Inside the dry motor box of a pool cleaner, a gearmotor's pilot sits in a bored seat in the wall. Something must stop its case from turning. Sizes in mm: x forward, y left, z up, from the pool floor under mid-machine.

- Gearmotor: axis along y at x 121.6, z 99.1; face at y -88, looking right; 12 mm pilot; four M3 holes on a 17.5 radius, at 45 degrees to the horizontal.
- The box's wall is at y -94.6 there.
- Two bosses for 3.5 mm screws end at z 44, at (72, -76) and (90, -76), driven from above.
- The box's front inner face stands at x 127 up to z 55, then leans forward at 45 degrees to x 145. Its corner with the wall beside the motor is rounded by 14 to 15 mm inside, which leaves room only to x 141 at y -90.
- Peak torque 2.1 N m, both ways. The pilot alone sets the motor's position.
- Dry air; 60,000 a year.

The pilot locates the motor, so this is only a torque arm and mustn't force it sideways. A stamped angle in 2 mm aluminium 5052-H32 does that, with clearance in every hole: 12.2 mm round the pilot, 3.4 mm for the M3 screws and 4 mm at the foot.

The upright fits between the motor's face and the wall, where there is 6.6 mm. Its foot turns inward beside the motor, so both screws can be driven from above. The foot lies about 68 mm from the motor's axis, so 2.1 N m puts 31 N on its two screws.

One bend with an inside radius of 2 mm, equal to the sheet, suits this alloy and a progressive die. The upright's lower edge rises toward the front, from z 58 to z 78, because a square corner would strike the box's leaning face. Its free corners are rounded by 4 mm, and its front edge at x 140 clears the box's rounded corner by 0.8 mm.

The model, in FreeCAD:

```python
"""Drive bracket. Torque arm of the drive's gearmotor, whose pilot sits in the box's wall."""

import math

import FreeCAD as App
import Part
from FreeCAD import Vector


def polar(radius, angle):
    return radius * math.cos(math.radians(angle)), radius * math.sin(math.radians(angle))


CLEAR_D = 4
TRACK_PITCH = 10
FRONT_TEETH = 40
TRACK_BAND = 3
TREAD_HIGH = 3.5
FRONT_R = FRONT_TEETH * TRACK_PITCH / math.tau
FRONT_X = 152
FRONT_Z = FRONT_R + TRACK_BAND / 2 + TREAD_HIGH
MODULE = 2
RING_TEETH = 56
PINION_TEETH = 13
MESH_R = MODULE * (RING_TEETH - PINION_TEETH) / 2
DRIVE_ANGLE = 135
DRIVE_X, DRIVE_Z, _ = Vector(FRONT_X, FRONT_Z, 0) + Vector(*polar(MESH_R, DRIVE_ANGLE), 0)
MOTOR_PILOT = 12
DRIVE_FACE = -88
DRIVE_BOLTS = [polar(17.5, a) for a in (45, 135, 225, 315)]
BRACKET_Z = 44
BRACKET_SCREWS = [(72, -76), (90, -76)]
SHEET = 2
BRACKET = [(64, BRACKET_Z + 2 * SHEET), (100, BRACKET_Z + 2 * SHEET), (100, 58), (140, 78), (140, 118), (64, 118)]
BRACKET_FOOT = 16
PLATE_CORNER = 4


def bracket_holes():
    """Holes in the bracket's upright: x, z, diameter."""
    return [(DRIVE_X, DRIVE_Z, MOTOR_PILOT + 0.2), *((DRIVE_X + x, DRIVE_Z + z, 3.4) for x, z in DRIVE_BOLTS)]


left, right = BRACKET[0][0], BRACKET[1][0]
bend = BRACKET_Z + 2 * SHEET

outline = [Vector(x, DRIVE_FACE, z) for x, z in BRACKET]
upright = Part.Face(Part.makePolygon(outline + outline[:1])).extrude(Vector(0, -SHEET, 0))
corners = [e for e in upright.Edges if e.BoundBox.YLength > SHEET / 2 and e.CenterOfMass.z > bend + 0.1]
upright = upright.makeFillet(PLATE_CORNER, corners)
upright = upright.cut([
    Part.makeCylinder(d / 2, SHEET + 2, Vector(x, DRIVE_FACE + 1, z), Vector(0, -1, 0))
    for x, z, d in bracket_holes()
])

bend_y = DRIVE_FACE + SHEET
toe_y = bend_y + BRACKET_FOOT


def foot_point(y, z):
    return Vector(left, y, z)


def bend_arc(radius):
    """Quarter round of the bend, from the upright down to the foot."""
    y, z = polar(radius, 225)
    return Part.Arc(
        foot_point(bend_y - radius, bend),
        foot_point(bend_y + y, bend + z),
        foot_point(bend_y, bend - radius),
    ).toShape()


foot = Part.Wire([
    bend_arc(2 * SHEET),
    *Part.makePolygon([
        foot_point(bend_y, BRACKET_Z),
        foot_point(toe_y, BRACKET_Z),
        foot_point(toe_y, BRACKET_Z + SHEET),
        foot_point(bend_y, BRACKET_Z + SHEET),
    ]).Edges,
    bend_arc(SHEET),
    Part.makeLine(foot_point(bend_y - SHEET, bend), foot_point(bend_y - 2 * SHEET, bend)),
])
foot = Part.Face(foot).extrude(Vector(right - left, 0, 0))
foot = foot.cut([
    Part.makeCylinder(CLEAR_D / 2, bend - BRACKET_Z + 1, Vector(x, y, BRACKET_Z - 1))
    for x, y in BRACKET_SCREWS
])

result = upright.fuse(foot).removeSplitter()
Part.show(result)
```
